A gripper's anodised tube, 56 mm across, lies in two cradles on the deck of an underwater vehicle, with its axis 50 mm above the deck. This part closes each cradle from above. The cradle is 96 mm wide and 20 mm long, ends 0.5 mm below the tube's axis, and has holes for M6 bolts at ±37 mm that run down into the deck. An upward shove at the jaws lifts the tube against the front one with 580 N. A camera's dome hangs 50 mm above the axis there. Ropes and weed pass over the deck and must not catch. The yearly need is 20, for use in sea water.

Ropes decide the outside. Instead of square ears, the shoulders fall at 33° from a rounded crown to 12 mm above the axis at the ends. The M6 bolts stand in 13 mm wells with flat floors, which take a washer and leave only the outer side of each head proud, by about 4 mm.

Acetal doesn't harm the anodising and can't corrode. Each strap is profile-milled from 20 mm plate, and the wells are then milled from above.

The crown is 8 mm thick and reaches 36 mm, well below the dome. Beside the wells about 5 mm remain toward the bore, and 3.5 mm toward each face. A lift of 580 N pulls there with 290 N on each side, 2.9 MPa over 5 × 20 mm. The bolt stands 9 mm outside the middle of that wall and also bends it: 290 × 9 / (20 × 5² / 6) = 31 MPa, so 34 MPa in all. The crown bends more if the tube bears only on its middle: 290 × 37 / (20 × 8² / 6) = 50 MPa. Acetal yields at about 65 MPa, so the strap bears a short shove, but with only 1.3 times in hand at the crown. The underside stops 0.5 mm above the axis, so a 1 mm gap remains for the bolts to close. Lengthwise the strap holds by friction alone, so the bolts must be retightened as the plastic creeps.

The model, in CadQuery:

```python
"""Gripper strap. The tube's axis is the z axis, and y is up. Its shoulders slope from the crown, and the bolts' heads are partly sunk in them."""

from math import cos, radians, sin, tan
import cadquery as cq

CLAMP_W = 20
CLAMP_T = 8
CLAMP_GAP = 1
GRIP_D = 56
GRIP_CLAMP_BOLT = 37
GRIP_CLAMP_W = 96
GRIP_STRAP_EAR, GRIP_STRAP_SLOPE, GRIP_STRAP_WELL = 12, 33, 13
CLEAR = {3: 3.4, 4: 4.5, 5: 5.5, 6: 6.6, 8: 9}  # ISO 273
SIDES = (-1, 1)

crown = GRIP_D / 2 + CLAMP_T
slope = radians(GRIP_STRAP_SLOPE)
apex = crown / cos(slope)
shoulder = apex - GRIP_CLAMP_W / 2 * tan(slope)
# The crown's arc is about the tube's axis, and the shoulders are tangent to it.
tangent_x, tangent_y = crown * sin(slope), crown * cos(slope)

strap = (
    cq.Workplane("XY")
    .moveTo(-GRIP_CLAMP_W / 2, CLAMP_GAP / 2)
    .lineTo(GRIP_CLAMP_W / 2, CLAMP_GAP / 2)
    .lineTo(GRIP_CLAMP_W / 2, shoulder)
    .lineTo(tangent_x, tangent_y)
    .threePointArc((0, crown), (-tangent_x, tangent_y))
    .lineTo(-GRIP_CLAMP_W / 2, shoulder)
    .close()
    .extrude(CLAMP_W)
    .cut(cq.Workplane("XY").circle(GRIP_D / 2).extrude(CLAMP_W))
    .copyWorkplane(cq.Workplane("ZX", origin=(0, crown, CLAMP_W / 2)))
    .pushPoints([(0, side * GRIP_CLAMP_BOLT) for side in SIDES])
    .cboreHole(CLEAR[6], GRIP_STRAP_WELL, crown - GRIP_STRAP_EAR)
)

result = strap
```
